- Top cover of a humanoid's torso, over the shoulders and round the neck.
- Datum: the middle of the shoulder line; x sideways, y back, z up.
- It may rest on the neck shelf: top face at z 30, x ±78, y -62 to 64.
- Side plates rise beneath it to z 62, at x ±138 to ±148.
- On the shoulder line, each shoulder's round mount and the screw posts about it pass out through its sides, within a circle of 123 mm.
- A black liner sits in the neck opening, 157.2 mm wide, from y -91.6 to 47.6. The underside of its 2 mm floor is at z 33, and the collar's screws hold it too.
- The panels below end along a line at z -32 out to x ±82, rising to z 6 at x ±171. Their outer faces, 348 mm apart at the sides, run on flush.
- It lifts off upwards before the head is fitted.
- Light knocks only. 50 a year.

This is a saddle that curves both ways, so it is printed in PA12 powder and painted. The wall is 3 mm, and up to about 4 mm over the crown. The crown rises smoothly to z 77, which keeps its inside about 12 mm above the side plates.

Half-round cut-outs of 126 mm leave 1.5 mm round the shoulder mounts and their posts. The neck opening is 158 x 140 mm with 16 mm corners, 0.4 mm larger than the liner on each side. The lower edge keeps a 0.5 mm gap to the panels.

A shell with so large a hole needs support near the hole. Two 3 mm walls run down beside the opening to the neck shelf. Each ends in a 3 mm foot with one M3 hole, at x ±70 and y -50. Both screws are reached from above through the opening, and the collar then lifts straight off. Two upright slots of 22 x 5 mm mark the front.

CAD program (CadQuery, mm):

```python
"""Collar."""

import cadquery as cq

CLEARANCE = {2: 2.4, 2.5: 2.9, 3: 3.4, 4: 4.5, 5: 5.5, 6: 6.6, 8: 9}  # ISO 273, medium


def mirrored(points):
    """A whole outline from its half on the side of positive u."""
    return [*points, *[(-p[0], *p[1:]) for p in reversed(points)]]


SEAM_GAP = 0.5
SOCKET_FLANGE = 122

TORSO_TOP = [(-32, (82, -122), (171, -75), (174, -12), (174, 74), (140, 92)),
             (6, (83, -110), (171, -73), (174, -12), (174, 72), (140, 90)), (36, (84, -94), (171, -64), (174, -12), (174, 63), (140, 82)),
             (58, (85, -68), (171, -46), (174, -10), (174, 45), (140, 62)), (72, (86, -40), (171, -24), (174, -6), (174, 24), (140, 36)), (77, (86, -22), (171, -10), (174, -1), (174, 10), (140, 20))]
SHELL_T = 3
COLLAR_SEAM = [(82, -32), (171, 6), (200, 6)]
COLLAR_SLOT, COLLAR_SLOT_AT = (22, 5), (120, 8)
NECK_OPENING = ((-79, 79), (-92, 48))
PLATE_T = 8
SHELF_Z = 22
COLLAR_SCREWS = [(-70, -50), (70, -50)]


def torso_section(row, inset):
    z, *creases = row
    shrink = [(-0.3, 1), (-0.95, 0.7), (-1, 0.1), (-1, -0.55), (-0.3, -1)]
    points = mirrored([(x + inset * u, y + inset * v) for (x, y), (u, v) in zip(creases, shrink)])
    return cq.Wire.makePolygon([cq.Vector(x, y, z) for x, y in points], close=True)


def torso_skin(inset=0.0):
    """The top of the torso as one solid: a smooth crown over the shoulders."""
    top = [(row[0] - inset * max(row[0], 0) / 70, *row[1:]) for row in TORSO_TOP]
    return cq.Workplane(obj=cq.Solid.makeLoft([torso_section(row, inset) for row in top]))


def torso_shell():
    shell = torso_skin().cut(torso_skin(SHELL_T))
    for x in (140, -200):
        shell = shell.cut(cq.Workplane("YZ", origin=(x, 0, 0)).circle((SOCKET_FLANGE + 4) / 2).extrude(60))
    return shell


def above_collar():
    return mirrored([*COLLAR_SEAM, (200, 100)])


seam = (
    cq.Workplane("XZ", origin=(0, -200, 0))
    .polyline([(x, z + SEAM_GAP) for x, z in above_collar()])
    .close()
    .extrude(-400)
)
collar = torso_shell().intersect(seam)

(x0, x1), (y0, y1) = NECK_OPENING
neck = (
    cq.Workplane("XY", origin=((x0 + x1) / 2, (y0 + y1) / 2, SHELF_Z + PLATE_T + 2))
    .rect(x1 - x0, y1 - y0)
    .extrude(80)
    .edges("|Z")
    .fillet(16)
)
collar = collar.cut(neck)

for sign in (-1, 1):  # the well round the neck reaches down to the shelf
    wall = (
        cq.Workplane("XY", origin=(sign * (x1 + 1.5), -28, SHELF_Z + PLATE_T))
        .box(3, 96, 60, centered=(True, True, False))
        .intersect(torso_skin(1))
    )
    lug = (
        cq.Workplane("XY", origin=(sign * (62 + x1 + 3) / 2, -50, SHELF_Z + PLATE_T))
        .box(x1 + 3 - 62, 20, 3, centered=(True, True, False))
    )
    collar = collar.union(wall).union(lug)

screws = (
    cq.Workplane("XY", origin=(0, 0, SHELF_Z + PLATE_T))
    .pushPoints(COLLAR_SCREWS)
    .circle(CLEARANCE[3] / 2)
    .extrude(3)
)
slots = (
    cq.Workplane("XZ", origin=(0, -120, 0))
    .pushPoints([(-COLLAR_SLOT_AT[0], COLLAR_SLOT_AT[1]), COLLAR_SLOT_AT])
    .slot2D(*COLLAR_SLOT, 90)
    .extrude(-50)
)
collar = collar.cut(screws).cut(slots)

result = collar
```
